- Bracket from which one side of a robot's washing head hangs and swings by about 10°.
- Datum: pivot axis, parallel to the glass; x toward the glass, y up.
- Pivot: a 6 mm shoulder screw in a flanged plastic bush, 8 mm outside and 6 long, pressed into this part.
- Support: an upright 3 mm plate whose near face lies at x = -37.5, with clearance holes for M3 x 10 screws at y = -10 and y = 2.
- A coil spring, 10 mm in diameter, lies along x at y = -20 and partly overlaps this part sideways.
- The glass is at x = 19.5; keep 10 mm away from it.
- Load: 25 N along x, up to 10 N up or down. Always wet in use.
- Wanted: 10 a year.

The load is small, so the screws and the bush set the thickness. A 6 mm aluminium plate takes M3 threads in its rear edge with 1.5 mm of metal on each side, and it gives the bush its full seat. The plate is laser-cut; then the seat is reamed to 8 mm and the edge tapped in a jig. A bent bracket would need a second wall for the bush.

The two threads are 8 mm deep and 12 mm apart, which keeps the plate from tilting on its support. Round the pivot the outline reaches 9 mm from the axis, leaving 5 mm of wall outside the bush and 10.5 mm to the glass.

The spring's upper side lies at y = -15. The plate's lower edge therefore stops at y = -14 and rises toward the nose. Both ends of the seat have a 0.3 mm lead-in, so the bush can be pressed in from either face.

The model, in build123d:

```python
"""Hinge plate. Lies flat about the head's pivot: x runs toward the glass, y up."""

from collections import namedtuple
from build123d import *

BLOCK_REAR = -60
PLATE_T = 3
Elbow = namedtuple("Elbow", "thread thread_l across hex_h d high reach hose way")
DRAIN_ELBOW = Elbow(9.73, 6, 13, 5, 15, 15, 23.5, 8, 5.6)
ROLLER_Y = -19.5
ARM_T = 6
ARM_NOSE = 9
ARM_TAP = 8
ARM_LEAD_IN = 0.3
PIVOT_Z = 41
PIVOT_BUSH_D = 8
HINGE_SCREW_Z = (31, 43)
SPRING_Z = 21
SPRING_D = 10
PITCH = {2: 0.4, 3: 0.5, 4: 0.7, 5: 0.8, 6: 1, 8: 1.25, DRAIN_ELBOW.thread: 0.907}
DOWN = (Align.CENTER, Align.CENTER, Align.MAX)
X = Vector(1, 0, 0)
Z = Vector(0, 0, 1)
PLATE_BACK = BLOCK_REAR + PLATE_T


def on(origin, z_dir=Z, x_dir=None):
    """A place: its origin, the way its z points and, where it matters, its x."""
    return Location(Plane(origin=origin, z_dir=z_dir, x_dir=x_dir))


def bore(d, depth, lead_in=0):
    """A hole down from each present location, with its lead-in."""
    Cylinder(d / 2, depth, align=DOWN, mode=Mode.SUBTRACT)
    if lead_in:
        Cone(d / 2, d / 2 + lead_in, lead_in, align=DOWN, mode=Mode.SUBTRACT)


def pilot_depth(size, depth):
    return depth + 2.5 * PITCH[size]


def tapped(size, depth):
    """A blind tapped hole and the pilot hole under it."""
    bore(size, depth)
    bore(size - PITCH[size], pilot_depth(size, depth))


def outline(*corners):
    """A face through corners (u, v) or (u, v, radius)."""
    with BuildSketch() as shape:
        Polygon(*[c[:2] for c in corners], align=None)
        for u, v, radius in (c for c in corners if len(c) > 2):
            fillet(shape.vertices().sort_by_distance((u, v, 0))[0], radius)
    return shape.sketch


back, low = PLATE_BACK - ROLLER_Y, SPRING_Z + SPRING_D / 2 + 1 - PIVOT_Z
with BuildPart() as plate:
    extrude(outline((back, low, 1), (back + 2 * ARM_TAP, low, 6), (ARM_NOSE, -ARM_NOSE, 8), (ARM_NOSE, ARM_NOSE, 8), (back, ARM_NOSE, 1)), ARM_T, dir=Z)
    with Locations(on(Z * ARM_T), on((0, 0), -Z)):
        bore(PIVOT_BUSH_D, ARM_T, ARM_LEAD_IN)
    with Locations(*[on((back, z - PIVOT_Z, ARM_T / 2), -X) for z in HINGE_SCREW_Z]):
        tapped(3, ARM_TAP)

result = plate.part
```
